- Houses the relief valve that limits the pressure in a hand-pumped jack. It must open at 27.4 MPa.
- Stands on the jack's base, inside the oil tank, and spills into that tank. Heights count from the base's top.
- Port in the base: mouth 9.2 mm, then 8.5 mm in diameter to a depth of 2 mm, then thread M8 x 1 to 9.5 mm. Pump pressure comes from below and must not leak past.
- Inside go a 3 mm ball, a cap and a spring 6.6 mm in diameter. Ball and cap stand 4.7 mm above the seat edge. The spring is 19.3 mm long when it presses with 86 N.
- An M8 x 1 set screw, 8 mm long, adjusts the spring on the bench.
- Room: a ring gap 15.6 mm wide between two tubes, with the port at its middle.
- 1,200 a year.

The spring's 86 N and the 27.4 MPa fix the seat: 86 / 27.4 = 3.14 mm², a hole of 2 mm. Seat, thread and chamber must share an axis, so the body is turned and drilled from a length of hexagon bar. Free-cutting steel suits that, and the hexagon is ready for a socket spanner in the narrow gap.

The bar is 10 mm across flats, which covers the port's 9.2 mm mouth all round. Below it an 8 mm nose carries the thread. A relief 6.1 mm in diameter and 2 mm wide under the hexagon holds an O-ring 6 x 1.5 against the port's wall.

The hexagon is 34 mm high, enough for ball, cap, spring and screw. A 7 mm chamber guides the spring. The screw's thread leaves only 1 mm of wall at the flats, but carries just the spring's 86 N. A 3 mm cross hole, centred 5.5 mm up, lets the oil out on both sides just above the seat.

CAD program (CadQuery, mm):

```python
"""Overload body."""

from math import radians, tan, cos
import cadquery as cq

SETTER = (8, 8)
PITCH = {14: 1.5, 10: 1, 8: 1, 5: 0.8}
NOSE_D = 8
DRILL_POINT = 1 / tan(radians(59))  # length of a drill's point for each mm of radius


def tapped(d, thread_depth, depth):
    return [(d, thread_depth), (d - PITCH[d], depth)]


BODY_AF, BODY_H, NOSE_L, NOSE_RELIEF_D, NOSE_RELIEF_W, SPILL_D, SPILL_Z = 10, 34, 8, 6.1, 2, 3, 5.5
OVERLOAD_BORE = [*tapped(SETTER[0], 9.5, 30.5), (2, BODY_H + NOSE_L)]


def drilling(top, steps):
    """The room that the drills of a stepped hole leave, going down from the height top."""
    hole = cq.Workplane("XY")
    for d, depth in steps:
        drill = (
            cq.Workplane("XZ", origin=(0, 0, top))
            .polyline([(0, 0), (d / 2, 0), (d / 2, -depth), (0, -depth - d / 2 * DRILL_POINT)])
            .close()
            .revolve(360, (0, 0), (0, 1))
        )
        hole = hole.add(drill)
    return hole.combine()


nose = (
    cq.Workplane("XY", origin=(0, 0, -NOSE_L))
    .circle(NOSE_D / 2)
    .extrude(NOSE_L - NOSE_RELIEF_W)
    .faces("<Z")
    .chamfer(0.7)
)
relief = cq.Workplane("XY").circle(NOSE_RELIEF_D / 2).extrude(-NOSE_RELIEF_W)
spill = cq.Workplane("XZ", origin=(0, 0, SPILL_Z)).circle(SPILL_D / 2).extrude(BODY_AF, both=True)

result = (
    cq.Workplane("XY")
    .polygon(6, BODY_AF / cos(radians(30)))
    .extrude(BODY_H)
    .union(relief)
    .union(nose)
    .cut(drilling(BODY_H, OVERLOAD_BORE))
    .cut(spill)
)
```
